- Job: mount a sealed round lamp in the front wall of an underwater robot, with its glass showing. Dealers swap lamps by hand, from inside.
- Wall: 3 mm thick, with a plain 33 mm hole. Its outside is flat, but toward the robot's middle a rounding of 12 mm radius begins 15 mm from the hole's centre. Zero is the outer face.
- Lamp: 27 mm across and 25 mm long. Its glass stands 1 mm proud of zero and its back lies 24 mm behind.
- A hand-tightened nut with an M32 x 1.5 thread bears on the wall's inner face. It pushes the lamp forward through a rubber ring.
- Sea water to 10 m on all sides, sun, and knocks against the quay.
- Two a robot, 400 a year.

A flanged sleeve does the job: the wall is clamped between flange and nut, and the lamp is trapped inside. It is round throughout, so it is turned from acetal bar, which neither rusts nor seizes on its thread. The bar must be a UV-stabilised grade, since plain acetal chalks and cracks in the sun.

The flange is 39 mm across and laps the 33 mm hole by 3 mm all round. It stands 3 mm proud, with its edge rounded to 1.5 mm against knocks. Toward the robot's middle it overhangs the wall's rounding, with a gap of up to 0.8 mm under its rim. It still clamps, since it bears on the flat over the other three quarters of its round and seals nothing. The lamp slides in from behind, in a 27.2 mm bore, and stops against a front lip. The lip opens to 25 mm, so it holds 1 mm of the glass's edge and leaves the rest clear.

The M32 thread runs from the wall to 16 mm behind zero, which gives the nut 13 mm of engagement. Under the thread's root about 1.5 mm of wall remains. That is enough, since the sleeve is flooded on both sides and carries only the nut's hand-tight pull.

The model, in build123d:

```python
"""Lamp bezel."""

from build123d import *

BEZEL_D, BEZEL_T, BEZEL_BORE, BEZEL_THREAD, BEZEL_END = 39, 3, 25, 32, -16
LAMP_D = 27
LAMP_FACE = 1


def outline(points, plane=Plane.XZ):
    """A closed profile; a third number at a point is the radius of the arc that leads to it."""
    with BuildSketch(plane) as sketch:
        with BuildLine():
            for a, b in zip(points, [*points[1:], points[0]]):
                RadiusArc(a[:2], b[:2], b[2]) if len(b) > 2 else Line(a[:2], b[:2])
        make_face()
    return sketch.sketch


def turned(outside, inside=None):
    """The section of a round piece: its outside from bottom to top, and its bore from top to bottom."""
    return outline([*outside, *(inside or [(0, outside[-1][1]), (0, outside[0][1])])])


BEZEL_OUTSIDE = [(BEZEL_THREAD / 2 - 1, BEZEL_END), (BEZEL_THREAD / 2, BEZEL_END + 1), (BEZEL_THREAD / 2, 0), (BEZEL_D / 2, 0), (BEZEL_D / 2, BEZEL_T - 1.5), (BEZEL_D / 2 - 1.5, BEZEL_T, -1.5)]
BEZEL_INSIDE = [(BEZEL_BORE / 2 + 0.8, BEZEL_T), (BEZEL_BORE / 2, BEZEL_T - 0.8), (BEZEL_BORE / 2, LAMP_FACE), (LAMP_D / 2 + 0.1, LAMP_FACE), (LAMP_D / 2 + 0.1, BEZEL_END)]

with BuildPart() as part:
    revolve(turned(BEZEL_OUTSIDE, BEZEL_INSIDE), Axis.Z)

result = part.part
```
